A rubber track of 54 mm pitch, on an underwater crawler, is driven through holes in its centre groove by a wheel that meshes 16 holes a turn. Each hole is 19 mm wide, and narrows from 30.4 mm long at the track's inside, 131 mm from the axis, to 16.8 mm at 148 mm. From the track's mid-plane, the shaft tapers 1:10 from 34.8 mm diameter at 17 mm inboard to 30.3 mm at 28 mm outboard, with a 10 × 8 mm key; an M12 bolt pulls with 40 kN through a 64 mm washer. A fixed seal cover ends 17 mm inboard. The track pulls with up to 2,350 N in either direction. Grit is everywhere, and the wheel must come off in a small workshop. Yearly need: 240.

Track holes are moulded and loose, so cast teeth are accurate enough, and only the hub is machined. Ductile iron takes the shocks of stones.

The body is a disc 16 mm thick, which leaves 1.5 mm on each side in the holes. The teeth taper from 27 mm at the root to 11 mm at the tip, so they enter and leave freely, and reach 149 mm radius, through the band. If one tooth takes all the pull at its tip, its root sees 2,350 × 19 / 1,944 = 23 MPa.

The hub runs from 15 mm inboard, 2 mm short of the seal cover, to 30 mm outboard. There it stands 2 mm proud of the shaft, so the washer cannot touch the shaft. The wedging presses the bore with about 54 MPa, and a 70 mm hub holds that at some 80 MPa of hoop stress.

Two M8 holes in the hub's outer face take a puller.

The part in CadQuery (millimetres):

```python
"""Sprocket. Its tapered bore goes on one way round only."""

import math
import cadquery as cq

BREAK = -0.5
LAND_UNDER = 0.2  # comes off a seal land that a bearing passes on its way to its seat
STOCK = 2.5  # machining stock on castings
TAP_DRILL = {4: 3.3, 6: 5, 8: 6.8, 10: 8.5, 12: 10.2}
SILT_SEAL = (35, 52, 7)
OUTPUT_KEY = (10, 8, 36, 5, 3.3)
TEETH = 16
TRACK_Y = 415
BAND_IN = 131
DISC_T = 16
TOOTH_TIP, TOOTH_ROOT_W, TOOTH_TIP_W = 149, 27, 11
SPROCKET_HUB, HUB_IN, HUB_OUT = 70, 15, 30
TAPER = 10
DRAW = 2
PULLER_R, PULLER_THREAD, PULLER_HOLE = 26, 16, 20  # two M8 holes under the washer, to draw the hub off
OUTPUT_LAND = SILT_SEAL[0] - LAND_UNDER
TAPER_AT, TAPER_END = TRACK_Y - HUB_IN - DRAW, TRACK_Y + HUB_OUT - DRAW
OUTPUT_KEY_AT = (TRACK_Y - HUB_IN + TAPER_END) / 2


def outline(points, plane="XY"):
    """A closed profile through corners (u, v), (u, v, radius) or (u, v, -chamfer)."""
    profile = cq.Workplane(plane)
    for k, (u, v, *size) in enumerate(points):
        here = start = end = cq.Vector(u, v, 0)
        if size:
            back, ahead = ((cq.Vector(*points[n % len(points)][:2], 0) - here).normalized() for n in (k - 1, k + 1))
            half = math.acos(back.dot(ahead)) / 2
            leg = size[0] / math.tan(half) if size[0] > 0 else -size[0]
            start, end = here + back * leg, here + ahead * leg
        profile = profile.lineTo(start.x, start.y) if k else profile.moveTo(start.x, start.y)
        if size and size[0] > 0:
            middle = here + (back + ahead).normalized() * (size[0] * (1 / math.sin(half) - 1))
            profile = profile.threePointArc((middle.x, middle.y), (end.x, end.y))
        elif size:
            profile = profile.lineTo(end.x, end.y)
    return profile.close()


def turned(points):
    """A round piece from half its section: corners (radius, z)."""
    return outline(points, "XZ").revolve(360, (0, 0, 0), (0, 1, 0))


def polar(radius, angle):
    return radius * math.cos(math.radians(angle)), radius * math.sin(math.radians(angle))


def circle_of(radius, count, first=0):
    return [polar(radius, first + 360 * k / count) for k in range(count)]


def tapped(size, thread, depth):
    """The half section of a blind tapped hole that goes down from z = 0."""
    core = TAP_DRILL[size] / 2
    return [(0, 0), (size / 2, 0), (size / 2, -thread), (core, -thread), (core, -depth), (0, -depth - core * math.tan(math.radians(20)))]


def taper(at):
    """The radius of the sprocket's seat, so far from the middle of the chassis."""
    return (OUTPUT_LAND - (at - TAPER_AT) / TAPER) / 2


SPROCKET_BORE = [(taper(TRACK_Y - HUB_IN), -HUB_IN, BREAK), (taper(TRACK_Y + HUB_OUT), HUB_OUT, BREAK)]
KEY_R = taper(OUTPUT_KEY_AT)  # both keyways lie along the axis, and have their depths at the middle of the taper
PULLER_HOLES = circle_of(PULLER_R, 2, 90)


def sprocket_casting():
    root = BAND_IN * math.cos(math.pi / TEETH) + 1.5
    tooth = [(root, -TOOTH_ROOT_W / 2, 6), (TOOTH_TIP, -TOOTH_TIP_W / 2, 4), (TOOTH_TIP, TOOTH_TIP_W / 2, 4), (root, TOOTH_ROOT_W / 2, 6)]
    gullet = polar(BAND_IN, 180 / TEETH)
    corners = [
        (*polar(math.hypot(x, y), math.degrees(math.atan2(y, x)) + 360 * k / TEETH), radius)
        for k in range(TEETH)
        for x, y, radius in [*tooth, (*gullet, 30)]
    ]
    disc = outline(corners).extrude(DISC_T / 2, taper=2).mirror("XY", union=True)
    hub = SPROCKET_HUB / 2
    boss = turned([(0, -HUB_IN - STOCK), (hub, -HUB_IN - STOCK, 1), (hub + 0.5, -DISC_T / 2, 4), (hub + 8, -DISC_T / 2), (hub + 8, DISC_T / 2), (hub + 1, DISC_T / 2, 6),
                   (hub, HUB_OUT + STOCK, 1), (0, HUB_OUT + STOCK)])
    return disc.union(boss)


hole = turned(tapped(8, PULLER_THREAD, PULLER_HOLE))
sprocket = (
    sprocket_casting()
    .intersect(turned(SPROCKET_BORE + [(2 * TOOTH_TIP, HUB_OUT), (2 * TOOTH_TIP, -HUB_IN)]))
    .cut(cq.Workplane("XY").box(KEY_R + OUTPUT_KEY[4], OUTPUT_KEY[0], 4 * HUB_OUT, centered=(False, True, True)))
)
for x, y in PULLER_HOLES:
    sprocket = sprocket.cut(hole.translate((x, y, HUB_OUT)))

result = sprocket
```
